Inside a robot's hub motor, the wound stator must be held still on a 17 mm axle while the wheel turns round it. Heights z run outboard from the motor's middle. The stator's core has a 104 mm bore and lies from z = −8 to 8. A 5 mm key on the +x side, 12 mm long about z = −10, stands 2 mm out of the axle. The inboard bearing's standing ring, 24.4 mm across, ends at z = −18. A spacer 22 mm across bears on the carrier at z = −3 and clamps it against that ring. A brake 93.5 mm across starts at z = −3, on three M4 screws at 38 mm radius, 30, 150 and 270 degrees from +x; its lead crosses at (−40, −3.5). An encoder board 5 mm high, with M3 screws at (−18, 31) and (2, 36), reads a ring that turns at z = −16. The leads leave the axle on the −x side at z = −12. Peak torque is 18 N m, and 160 are needed a year.

Brake and encoder fix the web between them. The brake starts at z = −3, and a 5 mm board needs its seat at z = −10 to stay 1 mm off the ring, so the web is 7 mm thick. Outside it, a 4 mm wall forms a cup of 96 mm that takes the brake and carries the stator. A 2 mm lip stops the core at z = −8. The core slides on with 0.05 mm of play and is bonded there. At 18 N m the bond carries 18 / 0.052 = 346 N on about 5000 mm², or 0.07 MPa, where a retaining adhesive holds over 10.

I turn it from 6061-T6, so that bore and stator seat come out concentric. The boss narrows to 24 mm at its end and touches only the bearing's standing ring.

At 18 N m the key carries 18 / 0.0085 = 2.1 kN. On 7 mm of straight flank, 2 mm high, that is 150 MPa, below the alloy's yield of about 276.

Opposite the key, a 9.5 mm groove is open toward the inboard face. The carrier can thus slide on over leads that already stick out of the axle.

The part in build123d (millimetres):

```python
"""Stator carrier."""

import math
from build123d import *

LEAD_IN = 0.5
CLEAR = {3: 3.4, 4: 4.5, 5: 5.5, 6: 6.6, 8: 9}
KEY_W = 5
KEY_OUT = 2.3
BEAD = 18
BORE_D = 17
STATOR_BORE = 104
STACK = 16
LEAD_GROOVE = 9.5
CARRIER_BACK, CARRIER_FLOOR, CUP_D = -10, -3, 96
BRAKE_SCREW_R = 38
BRAKE_LEAD_D, BRAKE_LEAD_AT, ENCODER_SCREWS = 5, (-40, -3.5), [(-18, 31), (2, 36)]


def ring_of(radius, count, start=0):
    return [(radius * math.cos(math.radians(start + 360 * k / count)), radius * math.sin(math.radians(start + 360 * k / count))) for k in range(count)]


BRAKE_SCREW_AT = ring_of(BRAKE_SCREW_R, 3, 30)
c = LEAD_IN
CARRIER_OUT = [(12, -BEAD), (12, 1 - BEAD), (15, 1 - BEAD), (15, CARRIER_BACK), (STATOR_BORE / 2 + 2, CARRIER_BACK), (STATOR_BORE / 2 + 2, -STACK / 2), (STATOR_BORE / 2 - 0.025, -STACK / 2),
               (STATOR_BORE / 2 - 0.025, STACK / 2 - c), (STATOR_BORE / 2 - c, STACK / 2)]
CARRIER_IN = [(BORE_D / 2 + c, -BEAD), (BORE_D / 2 + 0.02, c - BEAD), (BORE_D / 2 + 0.02, CARRIER_FLOOR), (CUP_D / 2, CARRIER_FLOOR), (CUP_D / 2, STACK / 2)]
CUT = Mode.SUBTRACT


def half_section(outside, inside=()):
    """The section of a turned piece, to be revolved about Z."""
    points = [*outside, *inside[::-1]] if inside else [(0, outside[0][1]), *outside, (0, outside[-1][1])]
    return Face(Wire.make_polygon([(r, 0, z) for r, z in points]))


with BuildPart() as carrier:
    revolve(half_section(CARRIER_OUT, CARRIER_IN), Axis.Z)
    Box(BORE_D / 2 + KEY_OUT, KEY_W, 2 * BEAD, align=(Align.MIN, Align.CENTER, Align.CENTER), mode=CUT)
    with Locations((0, 0, -STACK / 2)):  # the leads are potted in this groove; it is open, so that the carrier slides on over them
        Box(STATOR_BORE, LEAD_GROOVE, BEAD, align=(Align.MAX, Align.CENTER, Align.MAX), mode=CUT)
    for spots, d in ((BRAKE_SCREW_AT, CLEAR[4]), ([BRAKE_LEAD_AT], BRAKE_LEAD_D), (ENCODER_SCREWS, 3)):
        with Locations(*spots):
            Hole(d / 2)

result = carrier.part
```
